- This hollow shaft carries a worm wheel's toothed rim and turns a customer's machine shaft at 11.4 rpm. Datum: the middle of its length.
- Machine shaft: 25 mm, with an 8 x 7 mm key, inserted from either end. The bore is 25 H7 and 112 mm long, with a DIN 6885 keyway.
- Rim: bronze, 70 mm bore, 24 mm wide, centred on the datum, with a keyway for an 8 x 7 x 22 mm key.
- Two ball bearings, 45 mm bore and 16 mm wide, with inner faces 30 mm out each way.
- Lip seals on 45 mm tracks, 47.5 to 55.5 mm out.
- The worm's thread passes 47.7 mm from the axis, so stay within 94 mm diameter.
- Loads: 184 Nm, and 6,270 N radial at the middle of the bore.
- Oil inside, about 60 K above cold at work.
- Yearly need: 6,000.

The hub turns slowly and is lightly stressed. Even if the bore is taken out to the keyway's bottom, 31.6 mm, 184 Nm gives only 14 MPa of shear in the 45 mm journals. Grey iron is enough, and it is turned from continuous-cast bar. The journals are ground for bearings and seals.

The rim seat is 70.1 mm, so the heated rim shrinks on with 0.1 mm of interference against a 78 mm collar. Warm bronze outgrows iron by about 70 x 7e-6 x 60 = 0.03 mm. The fit keeps its grip, and a key backs it up.

The bore is relieved to 27 mm in the middle. Two 36 mm lands guide the machine's shaft, and the long middle cannot bind. The customer's key should span both: 184 / 0.0125 = 14.7 kN on 72 x 3 mm is 68 MPa, and one land alone would see twice that.

Shoulders of 52 mm stop the bearings, and coned ends lead the seals on.

The part in OpenSCAD (millimetres):

```openscad
// Wheel hub.

$fn = 96;

EDGE = 0.5;
TIGHT = 0.01;
SHRINK = 0.1;
LIP_ANGLE = 30;
LIP_LEAD = 2.5;
OUT_BEARING_BORE = 45;
RIM_KEY_W = 8;
RIM_KEY_H = 7;
RIM_KEY_LENGTH = 22;
RIM_KEY_IN_SHAFT = 4;
RIM_KEY_IN_HUB = 3.3;
WHEEL_W = 24;
SPIGOT_Z = 56;
OUT_BEARING_Z = 30;
OUT_BORE = 25;
OUT_LAND = 36;
OUT_RELIEF_D = 27;
OUT_RAMP = 3;
HUB_SHOULDER_D = 52;
RIM_BORE = 70;
HUB_COLLAR_D = 78;
HUB_COLLAR_W = 5;

eps = 0.01;

SPIGOT_D = OUT_BEARING_BORE + TIGHT;
LIP_D = SPIGOT_D - 2 * LIP_LEAD * tan(LIP_ANGLE);
RIM_D = RIM_BORE + SHRINK;
COLLAR_Z = -WHEEL_W / 2 - HUB_COLLAR_W;
RELIEF_Z = SPIGOT_Z - OUT_LAND;

// Outlines are (diameter, z) points.
HUB_OUTLINE = [
    // spigot with a coned end
    [LIP_D, -SPIGOT_Z],
    [SPIGOT_D, -SPIGOT_Z + LIP_LEAD],
    [SPIGOT_D, -OUT_BEARING_Z],
    // shoulder
    [HUB_SHOULDER_D - 2 * EDGE, -OUT_BEARING_Z],
    [HUB_SHOULDER_D, -OUT_BEARING_Z + EDGE],
    [HUB_SHOULDER_D, COLLAR_Z],
    // collar
    [HUB_COLLAR_D - 2 * EDGE, COLLAR_Z],
    [HUB_COLLAR_D, COLLAR_Z + EDGE],
    [HUB_COLLAR_D, -WHEEL_W / 2 - EDGE],
    [HUB_COLLAR_D - 2 * EDGE, -WHEEL_W / 2],
    // rim seat
    [RIM_D, -WHEEL_W / 2],
    [RIM_D, WHEEL_W / 2 - EDGE],
    [RIM_D - 2 * EDGE, WHEEL_W / 2],
    // shoulder
    [HUB_SHOULDER_D, WHEEL_W / 2],
    [HUB_SHOULDER_D, OUT_BEARING_Z - EDGE],
    [HUB_SHOULDER_D - 2 * EDGE, OUT_BEARING_Z],
    // spigot with a coned end
    [SPIGOT_D, OUT_BEARING_Z],
    [SPIGOT_D, SPIGOT_Z - LIP_LEAD],
    [LIP_D, SPIGOT_Z]
];

// Bore chamfered at both ends, relieved between its lands.
BORE_OUTLINE = [
    [OUT_BORE + 2 * EDGE, -SPIGOT_Z - eps],
    [OUT_BORE + 2 * EDGE, -SPIGOT_Z],
    [OUT_BORE, -SPIGOT_Z + EDGE],
    [OUT_BORE, -RELIEF_Z],
    [OUT_RELIEF_D, -RELIEF_Z + OUT_RAMP],
    [OUT_RELIEF_D, RELIEF_Z - OUT_RAMP],
    [OUT_BORE, RELIEF_Z],
    [OUT_BORE, SPIGOT_Z - EDGE],
    [OUT_BORE + 2 * EDGE, SPIGOT_Z],
    [OUT_BORE + 2 * EDGE, SPIGOT_Z + eps]
];

// All that lies between an outline and the axis.
module turned(outline) {
    rotate_extrude()
        polygon(concat(
            [[0, outline[0][1]]],
            [for (p = outline) [p[0] / 2, p[1]]],
            [[0, outline[len(outline) - 1][1]]]
        ));
}

module keyway(bore, w, in_hub, start, end) {
    translate([0, -w / 2, start - eps])
        cube([bore / 2 + in_hub, w, end - start + 2 * eps]);
}

module make_key(w, h, length) {
    hull()
        for (side = [-1, 1])
            translate([side * (length - w) / 2, 0, 0])
                cylinder(d = w, h = h);
}

difference() {
    turned(HUB_OUTLINE);
    turned(BORE_OUTLINE);
    keyway(OUT_BORE, RIM_KEY_W, RIM_KEY_IN_HUB, -SPIGOT_Z, SPIGOT_Z);
    translate([RIM_BORE / 2 - RIM_KEY_IN_SHAFT, 0, 0])
        rotate([0, 90, 0])
            make_key(RIM_KEY_W, RIM_KEY_H, RIM_KEY_LENGTH);
}
```
